This part joins a servo motor to a strain-wave reducer in a robot's elbow and keeps the two in line. Motor, flange and reducer are built as one unit on the bench, then slid into a 96 mm bore in the elbow casting.

- Motor: 50 mm pilot, 2.5 mm high; M4 × 12 screws through its 6 mm foot, at 45° and every 90° on a 70 mm circle.
- Reducer: 96 mm outside; centring recess 82 mm wide and 1.6 mm deep, with an O-ring of 77 mm bore in it; twelve 4.5 mm holes on an 88 mm circle, at 15° and every 30°; 31 mm thick at the holes.
- Ten of these holes take screws on into the casting. Behind those at 255° and 285° a shaft runs, so nothing can be anchored there.
- Grease must stay in the reducer.
- Motor torque: 1.6 N m peak.
- 1,500 a year.

Alignment decides how this is made. The bore for the motor's pilot (50.02 mm) and the raised register for the reducer (81.98 mm) are turned in one chucking, so they share an axis. The outside is 95.9 mm and slides into the casting.

The two holes with a shaft behind them become useful: here the flange is tapped M4, and two screws from the reducer's side hold the unit together before it is installed. A stock length of 35 mm leaves 35 − 31 = 4 mm in the thread. One diameter is acceptable in steel but short in aluminium, so the flange is C45.

The plate is 7 mm thick, and the motor's screws engage 6 mm. The register rises 1.5 mm, and its end face, from 65 to 82 mm, gives the O-ring a seat outside the motor's threads. These run through to the grease, so the motor's screws go in with thread locker, and its face gets flange sealant. The other ten holes are plain, 4.5 mm.

CAD program (CadQuery, mm):

```python
"""Motor flange 3."""

import cadquery as cq

LEAD_IN = 0.5
SLIP_FIT, PILOT_FIT = 0.1, 0.02  # play on large spigots, and on the pilots that centre a motor or the tool
CLEARANCE = {3: 3.4, 4: 4.5, 5: 5.5, 6: 6.6, 8: 9, 10: 11, 12: 13.5}

# the motor: its pilot, and the circle and thread of its screws
MOTOR_PILOT, MOTOR_PCD, MOTOR_M = 50, 70, 4

# the reducer: its circle, count and thread of screws, the room for its spline, and the recess that centres a motor flange
GEAR_OD = 96
GEAR_PCD, GEAR_COUNT, GEAR_M = 88, 12, 4
GEAR_SPLINE = 64
GEAR_REGISTER = 82

THICKNESS, REGISTER_HEIGHT = 7, 1.5

# The bore for the motor's pilot and the register for the reducer are turned in one chucking.
bore, register, top = MOTOR_PILOT + PILOT_FIT, GEAR_REGISTER - PILOT_FIT, THICKNESS + REGISTER_HEIGHT

plate = (
    cq.Workplane("XY")
    .circle((GEAR_OD - SLIP_FIT) / 2)
    .circle(bore / 2)
    .extrude(THICKNESS)
)
plate = plate.faces("<Z").edges().chamfer(LEAD_IN)
plate = plate.faces(">Z").edges(cq.selectors.RadiusNthSelector(1)).chamfer(LEAD_IN)
plate = plate.faces(">Z").edges(cq.selectors.RadiusNthSelector(0)).chamfer(0.3)

ring = (
    cq.Workplane("XY")
    .workplane(offset=THICKNESS)
    .circle(register / 2)
    .circle((GEAR_SPLINE + 1) / 2)
    .extrude(REGISTER_HEIGHT)
    .faces(">Z")
    .edges(cq.selectors.RadiusNthSelector(1))
    .chamfer(0.3)
)

step = 360 / GEAR_COUNT
clearance_holes = (
    cq.Workplane("XY")
    .polarArray(GEAR_PCD / 2, -45, 9 * step, GEAR_COUNT - 2)
    .circle(CLEARANCE[GEAR_M] / 2)
    .extrude(THICKNESS + 1)
)
# the two screws beside the drive shaft end in the motor flange, and hold the drive unit together
holding_holes = (
    cq.Workplane("XY")
    .polarArray(GEAR_PCD / 2, 255, step, 2)
    .circle(GEAR_M / 2)
    .extrude(top + 2)
)
motor_holes = (
    cq.Workplane("XY")
    .polarArray(MOTOR_PCD / 2, 45, 360, 4)
    .circle(MOTOR_M / 2)
    .extrude(top + 2)
)

result = plate.union(ring).cut(clearance_holes).cut(holding_holes).cut(motor_holes)
```
